This part is the front of a closed mast, 381 mm high, on an outdoor robot's rear deck, 200 a year. From its front face and the deck: a 10 mm base plate, 119.4 mm wide, begins 3 mm behind the face; side plates stand 126 mm apart, each held by two M5 screws 34 mm behind the face, at heights of 36 and 197 mm; a radio needs M4 fixings 44 mm to each side at heights of 40 and 227 mm, and its leads, which leave its back on the middle at about 120 mm, must get inside; from 217 to 377 mm high a scanner bracket fills the back, its flanges coming forward to 22 mm behind the face and its web ending at 82. A hand may pull with 200 N at 361 mm, and rain falls on the open top.

The pull makes 72 N m at the foot. I fold 3 mm 5052 into a channel with sides 44 mm deep and weld it to the base plate. Its section modulus is about 3,150 mm³, so the foot would see only 23 MPa even without help from the side plates.

Above 212 mm the flanges step back to 19 mm, which clears the scanner bracket by 3. That is the weakest place: alone, it would see 30 N m / 590 mm³ = 51 MPa, where the sheet yields near 190. The top folds over into a lid that reaches 81.5 mm back, above the bracket, so rain meets no seam along the front edge. Where the folds meet, though, the sheet needs a notch 10 mm wide and 9 deep at each front corner, and rain would fall straight in. An aluminium block, 9.5 x 9 mm and 10 high, notched over the web, is therefore welded into each and ground flush with face and lid. Once the mast is closed, a bead of sealant fills the 0.5 mm slits beside lid and blocks and the 1 mm gap over the bracket. Whoever takes the bracket off cuts that bead, and lays a new one afterwards.

Once the mast is closed nobody can hold a nut inside. Clinch nuts therefore take the side plates' four M5 and the radio's four M4. A 30 mm hole lets the leads in behind the radio. Two M4 threads higher up hold only blanking screws.

The part in CadQuery (millimetres):

```python
"""Mast front."""

import cadquery as cq

SKIN = 3
SKIN_R = 4
MAST_X = 69
MAST_H = 381
MAST_PLATE = 6
SCANNER_Y = 82
SCANNER_Z = 217
CLINCH = {4: (5.4, 7.9, 2), 5: (6.4, 8.7, 2), 6: (8.7, 11, 4)}  # self-clinching nuts: hole, body, height

MAST_IN = MAST_X - MAST_PLATE
MAST_HOLES = [(34, 36), (34, 197), (88, 36), (70, 160), (34, 348), (50, 255)]  # front, back and scanner bracket, two each
RADIO_SCREWS = [(x, z) for x in (-44, 44) for z in (40, 227)]
BLANK_SCREWS = [(0, z) for z in (311, 325)]  # they close spare fixing holes

MAST_SETBACK = SKIN_R + SKIN
MAST_WEB = MAST_IN - MAST_SETBACK

top, step = MAST_H - MAST_SETBACK, SCANNER_Z - 5
side_top = top - 3
side_y = MAST_SETBACK + 37
step_y = MAST_SETBACK + 12
lid_y = MAST_SETBACK + 2
LOW = (True, False, False)

# web and sides
inside = (
    cq.Workplane("XY", origin=(0, SKIN, 0))
    .box(2 * (MAST_IN - SKIN), side_y, side_top, centered=LOW)
    .edges("|Z and <Y")
    .fillet(SKIN_R)
)
body = (
    cq.Workplane("XY")
    .box(2 * MAST_IN, side_y, side_top, centered=LOW)
    .edges("|Z and <Y")
    .fillet(MAST_SETBACK)
    .cut(inside)
    .cut(cq.Workplane("XY", origin=(0, step_y, step)).box(2 * MAST_X, side_y, MAST_H, centered=LOW))
)

# lid and its bend
bend = (
    cq.Workplane("YZ")
    .moveTo(0, side_top)
    .lineTo(0, top)
    .tangentArcPoint((MAST_SETBACK, MAST_H), relative=False)
    .lineTo(lid_y, MAST_H)
    .lineTo(lid_y, MAST_H - SKIN)
    .lineTo(MAST_SETBACK, MAST_H - SKIN)
    .tangentArcPoint((SKIN, top), relative=False)
    .lineTo(SKIN, side_top)
    .close()
    .extrude(MAST_WEB - 3, both=True)
)
lid = cq.Workplane("XY", origin=(0, lid_y, MAST_H - SKIN)).box(
    2 * (MAST_IN - 0.5), SCANNER_Y - 0.5 - lid_y, SKIN, centered=LOW
)
body = body.union(bend).union(lid)

for x in (MAST_WEB - 3, 0.5 - MAST_IN):  # a block welded into each corner's notch; sealant fills the slit beside it
    block = (
        cq.Workplane("YZ", origin=(x, 0, 0))
        .moveTo(0, side_top)
        .lineTo(0, top)
        .tangentArcPoint((MAST_SETBACK, MAST_H), relative=False)
        .lineTo(lid_y, MAST_H)
        .lineTo(lid_y, side_top)
        .close()
        .extrude(9.5)
    )
    body = body.union(block)

# holes in the sides, then in the web
body = body.cut(
    cq.Workplane("YZ").pushPoints(MAST_HOLES[:2]).circle(CLINCH[5][0] / 2).extrude(MAST_X, both=True)
)
for places, d in ((RADIO_SCREWS, CLINCH[4][0]), ([(0, 120)], 30), (BLANK_SCREWS, 4)):
    body = body.cut(cq.Workplane("XZ").pushPoints(places).circle(d / 2).extrude(-SKIN))

result = body
```
